The vertical axis of a dispensing head needs a backbone that hangs on a carriage's front face and carries 90 N with a forward tilt of 7 N m; 150 a year. From that face, the centre line and the top of the head's bottom plate, the carriage has M4 threads at ±20 mm, 24 and 124 up, and 4 mm dowels at +34, 124 up, and -34, 24 up. A 208 mm rail, 15 wide with M3 holes every 40, carries a 58 mm wide slide whose back runs 25 ahead, rail and blocks being 16 high. The top plate lies 212 up; both plates have M4 screws at ±30, 4.5 ahead, and ±34, 17 ahead, and dowel holes at ±20, 4.5 ahead. A cover, 79 wide inside, takes M3 screws at its sides, 30 ahead and 21 up, and a rear box M4 at ±22, 158 up.

Slide and guide heights leave 25 - 16 = 9 mm between carriage and rail, so the web is 9 mm thick. Alone it would be limp. Flanges 9 mm thick reach 36 mm forward on both sides and make a channel about 27 times as stiff as the bare web. They also take the cover's screws and half of the end plates' screws.

Between the flanges there is 60.6 mm, so the slide has 1.3 mm a side. The outside is 78.6 mm wide, 0.2 mm a side inside the cover.

It is milled from 6061 bar and black anodised. The rail's seat and its 1.5 mm shoulder are cut together, so the rail is straight when pushed against it. The four carriage screws go in from the front, with their heads 0.5 mm below the seat. The tilt pulls on the upper two with about 7 / 0.1 / 2 = 35 N each.

The model, in OpenSCAD:

```openscad
/*
Z bed. Black channel that carries the Z rail, with a raised shoulder beside the rail's seat.
The carriage's face is at y = 51, and y runs to the rear; the top of the head's bottom plate is at z = 10, and the centre line at x = 0.
*/

$fn = 96;
eps = 0.01;

SIDES = [1, -1];

// Every point with one of these x, y and z.
function grid(xs, ys, zs) = [for (x = xs, y = ys, z = zs) [x, y, z]];

// The two places that lie half to either side of the middle.
function pm(half, middle = 0) = [middle - half, middle + half];

// M4
PITCH = 0.7;
CLEARANCE = 4.5;
COUNTERBORE = 8;
DOWEL_PLAY = 0.1;  // a dowel is m6 in a reamed hole of one piece, and has this play in the other, where the joint is squared on assembly
DOWEL_IN = 6;  // how deep those are pressed
SHEET = 1.5;
SHOULDER_H = 1.5;
COLUMN_Y = 640;
COLUMN_D = 100;
BEAM_Z = 468;
BEAM_FRONT = 7;
X_FACE = COLUMN_Y - COLUMN_D / 2 + BEAM_FRONT;  // y, from the robot's origin, of the guide blocks' face, on which the carriage lies
X_CARRIAGE_V = 54;
X_CARRIAGE_WALL = 8;
X_CARRIAGE_TOP = 11;
X_WALL_V = X_CARRIAGE_V - X_CARRIAGE_WALL / 2;
HEAD_Y = 535;
HEAD_Z = 384;
HEAD_HALF = 41;
BOX_UNDER = 180;
HEAD_INSIDE = HEAD_HALF - SHEET;
HEAD_CORE = HEAD_INSIDE - 0.2;
HEAD_SCREW = [21, 31];  // y, z
Z_BED_BACK = X_FACE - X_CARRIAGE_TOP - HEAD_Y;
Z_SEAT = 42;
Z_BED_FRONT = 15;
Z_BED_FLANGE = 9;
Z_BED = [10, 222];
Z_BED_SINK = 4.5;
Z_RAIL_HOLES = [36:40:196];
Z_WEB_Y = (Z_SEAT + Z_BED_BACK) / 2;
Z_BED_BOLTS = grid(pm(20), [Z_SEAT], pm(X_WALL_V, BEAM_Z - HEAD_Z));
Z_BED_DOWELS = [for (s = SIDES) [s * 34, Z_BED_BACK, BEAM_Z - HEAD_Z + s * X_WALL_V]];
Z_END_BOLTS = concat(grid(pm(30), [Z_WEB_Y], [0]), grid(pm(34), [34], [0]));
Z_END_DOWELS = grid(pm(20), [Z_WEB_Y], [0]);
BOX_SCREWS = grid(pm(22), [Z_BED_BACK], [BOX_UNDER - 12]);

web = Z_BED_BACK - Z_SEAT;

// Rotations that turn a hole from +z to run into the part.
REARWARD = [-90, 0, 0];
FORWARD = [90, 0, 0];
UP = [0, 0, 0];
DOWN = [180, 0, 0];

// Holes that start at the points and run that way.
module holes(d, points, way, depth) {
    for (p = points)
        translate(p)
            rotate(way)
                translate([0, 0, -eps])
                    cylinder(d = d, h = depth + eps);
}

// Blind M4 threads, drilled three pitches deeper than they are tapped.
module tapped(points, way, depth) {
    holes(4, points, way, depth);
    holes(4 - PITCH, points, way, depth + 3 * PITCH);
}

module counterbored(points, way, depth, sink) {
    holes(CLEARANCE, points, way, depth);
    holes(COUNTERBORE, points, way, sink);
}

module channel_profile() {
    difference() {
        translate([-HEAD_CORE, Z_BED_FRONT])
            square([2 * HEAD_CORE, Z_BED_BACK - Z_BED_FRONT]);
        translate([-(HEAD_CORE - Z_BED_FLANGE), Z_BED_FRONT - eps])
            square([2 * (HEAD_CORE - Z_BED_FLANGE), Z_SEAT - Z_BED_FRONT + eps]);
    }
    translate([7.5, Z_SEAT - SHOULDER_H])
        square([12 - 7.5, SHOULDER_H + eps]);
}

difference() {
    translate([0, 0, Z_BED[0]])
        linear_extrude(height = Z_BED[1] - Z_BED[0])
            channel_profile();

    holes(3, grid([0], [Z_SEAT], Z_RAIL_HOLES), REARWARD, web + eps);
    counterbored(Z_BED_BOLTS, REARWARD, web + eps, Z_BED_SINK);
    holes(4 + DOWEL_PLAY, Z_BED_DOWELS, FORWARD, 5);
    holes(4, BOX_SCREWS, FORWARD, web + eps);

    for (i = [0, 1])
        translate([0, 0, Z_BED[i]]) {
            way = i == 0 ? UP : DOWN;
            tapped(Z_END_BOLTS, way, 11.5);
            holes(4, Z_END_DOWELS, way, DOWEL_IN + 1);
        }

    for (s = SIDES)
        holes(3, [[s * HEAD_CORE, HEAD_SCREW[0], HEAD_SCREW[1]]], [0, -90 * s, 0], Z_BED_FLANGE + eps);
}
```
